An internal gear turns the nut of a small screw clamp, which presses on a vial cap.

Its motor pinion has 17 teeth, module 0.5, 20° pressure angle, each thinned by 0.08 mm for backlash. The pinion's root diameter is 7.25 mm, and it sits 12.75 mm off the nut's axis. The gear goes into a cup in the phosphor bronze nut: bore 38.00 mm, depth 5 mm, wall 1 mm, open toward the pinion. From the cup's floor the pinion's teeth span 0.5 to 7 mm. The gear must turn with the nut both ways and never work loose.

The motor can put 0.44 N m on the gear. Each vial takes about a dozen turns at 65 rpm, lightly greased. The yearly need is 200.

The centre distance gives the tooth count: 2 x 12.75/0.5 + 17 = 68, a ratio of 4:1. At the 17 mm pitch radius 0.44 N m is only 26 N on the teeth, so free-cutting brass is strong enough, and it runs well against a small pinion.

I turn a plain ring, 5 mm thick like the cup's depth, and broach the teeth through it. Cutting them straight into the nut would leave a broach nowhere to run out, because the cup has a floor. That is why the gear is a separate piece.

The outside is 38.08 mm, a press fit of 0.08 mm with a small chamfer to start it. I estimate that its grip holds many times the motor's torque, so there is no key or pin. The teeth stand 0.4 mm inside the pitch circle instead of the usual 0.5. This leaves 0.23 mm between their tips and the pinion's root. The tooth spaces are 0.08 mm wider, for backlash.

The part in CadQuery (millimetres):

```python
"""Ring gear."""

import math
import cadquery as cq

CLAMP_GEAR_T = 5
RING_GEAR_D = 38
GEAR_MODULE = 0.5
RING_TEETH = 68
BACKLASH = 0.08


def polar(r, degrees):
    return r * math.cos(math.radians(degrees)), r * math.sin(math.radians(degrees))


def flank(teeth, radius, thinner):
    """Half the angle of a 20 degree involute tooth at a radius."""
    pitch = GEAR_MODULE * teeth / 2
    involute = lambda a: math.tan(a) - a
    base = pitch * math.cos(math.radians(20))
    return math.degrees((math.pi * GEAR_MODULE / 2 - thinner) / (2 * pitch) + involute(math.radians(20)) - involute(math.acos(min(base / radius, 1))))


def toothed(teeth, root, tip, thinner):
    """The outline of involute teeth between two radii, with a tooth on +x."""
    middle = (root + tip) / 2
    at_root, at_middle, at_tip = [flank(teeth, r, thinner) for r in (root, middle, tip)]
    step = 360 / teeth
    face = cq.Workplane("XY").moveTo(*polar(root, -at_root))
    for i in range(teeth):
        a = i * step
        face = (
            face.threePointArc(polar(middle, a - at_middle), polar(tip, a - at_tip))
            .lineTo(*polar(tip, a + at_tip))
            .threePointArc(polar(middle, a + at_middle), polar(root, a + at_root))
            .threePointArc(polar(root, a + step / 2), polar(root, a + step - at_root))
        )
    return face.close()


def ring_gear_teeth():
    pitch = GEAR_MODULE * RING_TEETH / 2
    return toothed(RING_TEETH, pitch - 0.8 * GEAR_MODULE, pitch + 1.25 * GEAR_MODULE, -BACKLASH)


rim = RING_GEAR_D / 2 + 0.04
ring = (
    cq.Workplane("XY")
    .circle(rim)
    .extrude(CLAMP_GEAR_T)
    .faces("<Z")
    .edges()
    .chamfer(0.3)
    .cut(ring_gear_teeth().extrude(CLAMP_GEAR_T))
)

result = ring
```
